- Front and operator's panel of a bench robot's base, 750 mm wide. It is struck with the palm when someone hits the stop button.
- Side panels set the profile: from the deck's front edge, 180 above the floor, it slopes 70 forward and 113 down, then drops straight to 25 above the floor. This is the sheet's outer face; the panels' edges lie 1.5 inside it, under the sheet.
- The deck sheet, 1.5 thick, begins 16 behind that edge; the joint must be even. Two openings cut through the deck's front edge, from 131 to 253 either side of the middle.
- Devices, as x from the middle and distance down the slope from the edge:
  - touch panel (0, 66): body 175 × 101, bezel 190 × 116
  - four 22 mm buttons and lamps (±155 and ±223, 67)
  - 22 mm stop button (306, 38)
  - snap-in rocker (306, 102), cut-out 22 × 28.5
- Indoors, handled all day. 300 a year.

One sheet of 1.5 mm DC01, laser-cut with all its openings and folded twice, makes deck edge, slope and front. It is then welded to its neighbours and powder coated.

The slope is √(70² + 113²) = 133 mm long. The 116 mm bezel, centred 66 down, leaves 8 mm above it and 9 below, so it lies flat between the bends. The screen's opening is 176 × 102, half a millimetre round its body. Powder adds some 0.08 to each wall, so the other openings are cut larger. The round holes are 22.5, which leaves 22.34 for the 22 mm devices; 22.2 would leave 22.04, short of the usual 22.3. The rocker's opening is 22.2 × 28.7, which leaves 22.04 × 28.54; cut at 22 × 28.5 it would shrink to 21.84 × 28.34, less than the rocker needs.

The sheet runs back over the edge to 15.5, which puts the bend in this piece and leaves a seam of 0.5 to the deck. Five lands, 8 mm wide, bridge that gap. They set the seam without a gauge, and are welded from below where it doesn't show.

The model, in CadQuery:

```python
"""Console."""

import cadquery as cq

UP = (0, 0, 1)
RIGHT = (1, 0, 0)
SIDES = (-1, 1)
SHEET = 1.5
BASE_W = 750
DECK_Z = 180
FOOT_H = 25
CONSOLE_RUN, CONSOLE_DROP, DECK_SEAM = 70, 113, 0.5
SEAM_LAND, SEAM_LANDS_X = 8, (-270, -110, 0, 110, 270)  # they set the seam, and are welded from below
BUTTON_HOLE = 22.5  # this and the rocker's opening allow for 0.08 of powder on each wall
SCREEN_CUT = (176, 102)
SCREEN_AT = (0, -66)
BUTTON_INNER_X, BUTTON_OUTER_X, BUTTON_ROW = 155, 223, -67
STOP_AT, ROCKER_AT, ROCKER_CUT = (306, -38), (306, -102), (22.2, 28.7)
Y_FROM = 16


def inset(line, depth):
    """The line moved to its right by depth, with mitred corners."""
    points = [cq.Vector(*p) for p in line]
    normals = [(b - a).normalized().cross(cq.Vector(UP)) for a, b in zip(points, points[1:])]
    moved = [p + (m + n) * (depth / (1 + m.dot(n))) for p, m, n in zip(points, [normals[0], *normals], [*normals, normals[-1]])]
    return [(p.x, p.y) for p in moved]


def folded(outside, width, t=SHEET):
    """A bent sheet, centred on x, from its outer line in YZ, which turns right at each bend."""
    inside = inset(outside, t)
    sheet = cq.Workplane("YZ").polyline([*outside, *inside[::-1]]).close().extrude(width / 2, both=True)
    for line, radius in ((outside, 2 * t), (inside, t)):
        for y, z in line[1:-1]:
            sheet = sheet.edges(cq.selectors.NearestToPointSelector((0, y, z))).fillet(radius)
    return sheet


CONSOLE = cq.Plane(origin=(0, 0, DECK_Z), xDir=RIGHT, normal=(0, -CONSOLE_DROP, CONSOLE_RUN))
SHELL_LINE = ((-CONSOLE_RUN, FOOT_H), (-CONSOLE_RUN, DECK_Z - CONSOLE_DROP), (0, DECK_Z), (Y_FROM - DECK_SEAM, DECK_Z))
CONSOLE_BUTTONS = [(side * x, BUTTON_ROW) for side in SIDES for x in (BUTTON_INNER_X, BUTTON_OUTER_X)]


def make_console():
    lands = (
        cq.Workplane("XY", origin=(0, Y_FROM - DECK_SEAM, DECK_Z - SHEET))
        .pushPoints([(x, 0) for x in SEAM_LANDS_X])
        .box(SEAM_LAND, DECK_SEAM, SHEET, centered=(True, False, False))
    )
    openings = (
        cq.Sketch()
        .push([SCREEN_AT])
        .rect(*SCREEN_CUT)
        .reset()
        .vertices()
        .fillet(1)
        .reset()
        .push([ROCKER_AT])
        .rect(*ROCKER_CUT)
        .reset()
        .push([*CONSOLE_BUTTONS, STOP_AT])
        .circle(BUTTON_HOLE / 2)
        .reset()
    )
    cuts = cq.Workplane(CONSOLE).placeSketch(openings).extrude(-SHEET)
    return folded(SHELL_LINE, BASE_W).union(lands).cut(cuts)


result = make_console()
```
